- Holds two AA cells (14.5 × 50.5 mm) side by side, head to tail, on a toy. Cells go in and out by hand from above. A reversed cell must make no contact.
- Datum: middle of the underside, x aft, y to the right. It sticks to a tape 18 mm wide. Keep behind x = −29.5.
- Cell axes: y = ±7.65, z = 8.45.
- Contacts sit on 2.4 mm eyelets: front wall at both cell axes; rear wall at y = 7.65, z = 8.45 and at y = −12.6, z = 3.7.
- Plus studs reach 1.65 mm in from the wall; pips are at least 1.0 mm high.
- A switch blade, 5.6 mm wide, swings on the rear right eyelet. It needs a stop near upright and one when shut, near level.
- Shut, the blade lies between the rear wall and a jaw on the rear left eyelet. The jaw is a 0.25 mm plate that stands 1.2 mm off the wall and ends at y = −3.4. Its eyelet's head reaches 2.45 mm in from the wall, and the cell's rim must stay off it. The front cell spring sits 1.55 mm in from its wall, on a 0.3 mm tag; the rear one sits 1.45 mm in, on the jaw.
- Two 1.1 mm leads leave at the front, at y = ±3.2, z = 2.6.
- Springs push each cell with about 7 N. 50,000 a year.

ABS, moulded as an open tray of 58 × 32 × 14.2 mm, with a 1.2 mm floor and 1.3 mm end walls. Four clips, each 14 mm long, curl over the cells. Between a clip's lip and the 7 mm divider there is 13.7 mm, so a 14.5 mm cell has to spread it by 0.8 mm and then stays in. That snap is to be tested.

The divider is 0.9 mm thick at its foot and 0.66 mm at its top, because full-size cells on their axes leave only 0.8 mm between them. That clears each cell by 0.08 mm. With a foot of 1.2 mm the top would measure 0.96 mm and overlap each cell by 0.07 mm. The clips let a cell move out by only 0.05 mm, so it would be pinched by 0.02 mm.

The clips' undersides face into the tray and would need lifters. Instead the floor has a window under each, through which the mould reaches them. Only the end walls need slides, for eyelet holes and lead slot.

Beside each stud a rib stands 0.9 mm taller than the stud. On the way in it takes the cell's shoulder, and its 30 degree ramp leads the pip onto the stud. The flat end of a reversed cell stops on it, clear of the stud. The rear one also stops the blade upright. Shut, the blade rests on the 7.3 mm side wall.

The part in CadQuery (millimetres):

```python
"""Holder."""

import cadquery as cq
from math import cos, radians, sin, tan

DRAFT = 0.6  # degrees, on moulded walls
SLOPE = tan(radians(DRAFT))
LEAD = 0.3  # the wall openings are cut this much past the deepest pad
PLAY = 0.2  # half of it lies between the jaw's edge and its rib
HOLDER_L, HOLDER_W, HOLDER_H, HOLDER_CORNER_R = 58.0, 32.0, 14.2, 3.5
HOLDER_FLOOR, HOLDER_SIDE_H, HOLDER_END = 1.2, 7.3, 1.3
CELL_D, CELL_Y = 14.5, 7.65
CELL_Z = HOLDER_FLOOR + CELL_D / 2
CLIP_X, CLIP_L, CLIP_ARC, CLIP_T, CLIP_R = 14.0, 14.0, 42.0, 0.95, 2.0
DIVIDER_T, DIVIDER_H, SADDLE_T, SADDLE_H, SADDLE_X = 0.9, 7.0, 1.0, 2.8, (-4.5, 4.5)  # the cells leave 0.8 for the divider's top; each snaps through 13.7 between divider and clips
LEAD_SLOT_W = 10.0
LEAD_SLOT_H = 2.0
LEAD_Z = 2.6
BLADE_T = 0.5
STRIP_T = 0.3
JAW_Y, JAW_Z, JAW_PAD, PAD_W, PAD_TOP = 12.6, 3.7, 1.3, 6.2, 2.8  # the jaw's eyelet lies under the blade's path
JAW_T = 0.25
JAW_IN = 9.2
JAW_DROP = CELL_Z - JAW_Z
JAW_GAP = JAW_PAD - 2 * JAW_DROP * SLOPE
WASHER_GAP = 0.45
STUD_HEAD = (4.4, 0.15, 2.4, 0.7)
EYELET_HOLE = 2.5
END_FACE = HOLDER_L / 2 - CELL_Z * SLOPE
TERMINALS = {  # end, y, z, pad under the contact
    "plus": (-1, -CELL_Y, CELL_Z, BLADE_T + WASHER_GAP - STRIP_T), "minus": (-1, CELL_Y, CELL_Z, JAW_PAD + JAW_T - STRIP_T),
    "pivot": (1, CELL_Y, CELL_Z, 0.0), "jaw": (1, -JAW_Y, JAW_Z, JAW_PAD)}
GUIDE_T, GUIDE_OFF, GUIDE_SLANT = 1.2, 3.0, 30.0  # a ramp beside each stud takes the cell's shoulder and lifts its pip onto the stud
GUIDE_H = BLADE_T + WASHER_GAP + STUD_HEAD[3] + 0.9  # the shortest R6 pip, 1.0, still reaches the stud
REST_W, REST_TOP, BUFFER_H = 1.7, 6.0, 2.7  # a stepped rib carries and locates the jaw, and keeps the cell's rim off its eyelet


def polar(radius, angle):
    return radius * cos(radians(angle)), radius * sin(radians(angle))


def half_turn(body):
    return body.rotate((0, 0, 0), (0, 0, 1), 180)


def clip_windows():
    """The openings in the floor through which the clips' undersides are formed."""
    r = CELL_D / 2 + 0.05
    tip, mid = polar(r, CLIP_ARC), polar(r, CLIP_ARC / 2)
    window = (
        cq.Workplane("YZ", origin=(0, CELL_Y, CELL_Z))
        .moveTo(r, 0)
        .threePointArc(mid, tip)
        .lineTo(tip[0] - 0.3, -CELL_Z)
        .lineTo(r + CELL_Z * SLOPE, -CELL_Z)
        .close()
        .extrude(CLIP_L / 2, both=True)
    )
    windows = window.translate((-CLIP_X, 0, 0)).union(window.translate((CLIP_X, 0, 0)))
    return windows.union(half_turn(windows))


def end_wall(thickness):
    """The rear wall's wedge, this thick at the height of the cells' axes."""
    inside = END_FACE - thickness
    return (
        cq.Workplane("XZ")
        .polyline([
            (inside - CELL_Z * SLOPE, 0),
            (HOLDER_L / 2, 0),
            (HOLDER_L / 2 - HOLDER_H * SLOPE, HOLDER_H),
            (inside + (HOLDER_H - CELL_Z) * SLOPE, HOLDER_H),
        ])
        .close()
        .extrude(HOLDER_W, both=True)
    )


def wall_rib(y0, y1, top, height):
    """A rib inside the rear wall, from y0 to y1 at its top, standing this far off the wall."""
    return (
        cq.Workplane("YZ")
        .polyline([(y0 - top * SLOPE, 0), (y1 + top * SLOPE, 0), (y1, top), (y0, top)])
        .close()
        .extrude(END_FACE - HOLDER_END / 2)
        .intersect(end_wall(HOLDER_END + height))
    )


def cell_guide():
    """The ramp beside a stud; the one at the pivot also stops the blade upright."""
    top = END_FACE - HOLDER_END + (HOLDER_H - CELL_Z) * SLOPE
    above = (
        cq.Workplane("XZ")
        .polyline([(0, 0), (top - HOLDER_H * tan(radians(GUIDE_SLANT)), 0), (top, HOLDER_H), (0, HOLDER_H)])
        .close()
        .extrude(HOLDER_W, both=True)
    )
    return wall_rib(CELL_Y + GUIDE_OFF, CELL_Y + GUIDE_OFF + GUIDE_T, HOLDER_H, GUIDE_H).cut(above)


def holder_openings(end):
    """The eyelet holes of one end wall, and at the front the slot for the leads."""
    depth = -end * (HOLDER_END + JAW_PAD + LEAD)
    openings = (
        cq.Workplane("YZ", origin=(end * HOLDER_L / 2, 0, 0))
        .pushPoints([(y, z) for e, y, z, _ in TERMINALS.values() if e == end])
        .circle(EYELET_HOLE / 2)
        .extrude(depth)
    )
    if end < 0:
        openings = openings.moveTo(0, LEAD_Z).slot2D(LEAD_SLOT_W, LEAD_SLOT_H).extrude(depth)
    return openings


r = CELL_D / 2 + 0.05
wall = (
    cq.Workplane("YZ")
    .polyline([
        (-HOLDER_W / 2, 0),
        (HOLDER_W / 2, 0),
        (HOLDER_W / 2 - HOLDER_H * SLOPE, HOLDER_H),
        (-HOLDER_W / 2 + HOLDER_H * SLOPE, HOLDER_H),
    ])
    .close()
    .extrude(HOLDER_L / 2)
    .edges("|X and >Z")
    .fillet(HOLDER_CORNER_R)
    .intersect(end_wall(HOLDER_END))
)

flank_top = CLIP_L / 2 - (HOLDER_H - HOLDER_SIDE_H) * tan(radians(2))
flank = (
    cq.Workplane("XZ")
    .polyline([
        (-CLIP_L / 2, HOLDER_SIDE_H),
        (CLIP_L / 2, HOLDER_SIDE_H),
        (flank_top, HOLDER_H),
        (-flank_top, HOLDER_H),
    ])
    .close()
    .extrude(HOLDER_W, both=True)
    .edges("|Y and >Z")
    .fillet(CLIP_R)
)
clip = (
    cq.Workplane("YZ", origin=(0, CELL_Y, CELL_Z))
    .moveTo(r, HOLDER_SIDE_H - CELL_Z)
    .lineTo(r + CLIP_T, HOLDER_SIDE_H - CELL_Z)
    .lineTo(r + CLIP_T, 0)
    .threePointArc(polar(r + CLIP_T, CLIP_ARC / 2), polar(r + CLIP_T, CLIP_ARC))
    .lineTo(*polar(r, CLIP_ARC))
    .threePointArc(polar(r, CLIP_ARC / 2), (r, 0))
    .close()
    .extrude(CLIP_L / 2, both=True)
    .intersect(flank)
)

trough_bottom = CELL_Y + r - (HOLDER_SIDE_H - HOLDER_FLOOR) * SLOPE
holder = (
    cq.Workplane("YZ")
    .polyline([
        (-HOLDER_W / 2, 0),
        (HOLDER_W / 2, 0),
        (HOLDER_W / 2 - HOLDER_SIDE_H * SLOPE, HOLDER_SIDE_H),
        (CELL_Y + r, HOLDER_SIDE_H),
        (trough_bottom, HOLDER_FLOOR),
        (-trough_bottom, HOLDER_FLOOR),
        (-CELL_Y - r, HOLDER_SIDE_H),
        (-HOLDER_W / 2 + HOLDER_SIDE_H * SLOPE, HOLDER_SIDE_H),
    ])
    .close()
    .extrude(END_FACE - HOLDER_END / 2, both=True)
)
divider = (
    cq.Workplane("XY", origin=(0, 0, HOLDER_FLOOR))
    .rect(2 * CLIP_X + CLIP_L, DIVIDER_T)
    .extrude(DIVIDER_H, taper=1)
)
cells = (
    cq.Workplane("YZ")
    .pushPoints([(-CELL_Y, CELL_Z), (CELL_Y, CELL_Z)])
    .circle(r)
    .extrude(HOLDER_L / 2, both=True)
)
saddles = (
    cq.Workplane("XY", origin=(0, 0, HOLDER_FLOOR))
    .pushPoints([(x, 0) for x in SADDLE_X])
    .box(SADDLE_T, 2 * CELL_Y + CELL_D + CLIP_T, SADDLE_H, centered=(True, True, False))
    .cut(cells)
)
holder = holder.union(divider).union(saddles)

for body in (wall, cell_guide(), clip.translate((-CLIP_X, 0, 0)), clip.translate((CLIP_X, 0, 0))):
    holder = holder.union(body).union(half_turn(body))

for end, y, z, pad in TERMINALS.values():
    if pad:
        rib = wall_rib(end * y - PAD_W / 2, end * y + PAD_W / 2, z + PAD_TOP, pad - 2 * (CELL_Z - z) * SLOPE)
        holder = holder.union(rib if end > 0 else half_turn(rib))

edge = JAW_IN - JAW_Y + PLAY / 2
holder = (
    holder
    .union(wall_rib(edge - REST_W, edge + GUIDE_T / 2, REST_TOP, JAW_GAP))
    .union(wall_rib(edge, edge + GUIDE_T, REST_TOP, BUFFER_H))
    .cut(clip_windows())
    .cut(holder_openings(-1))
    .cut(holder_openings(1))
)

result = holder
```
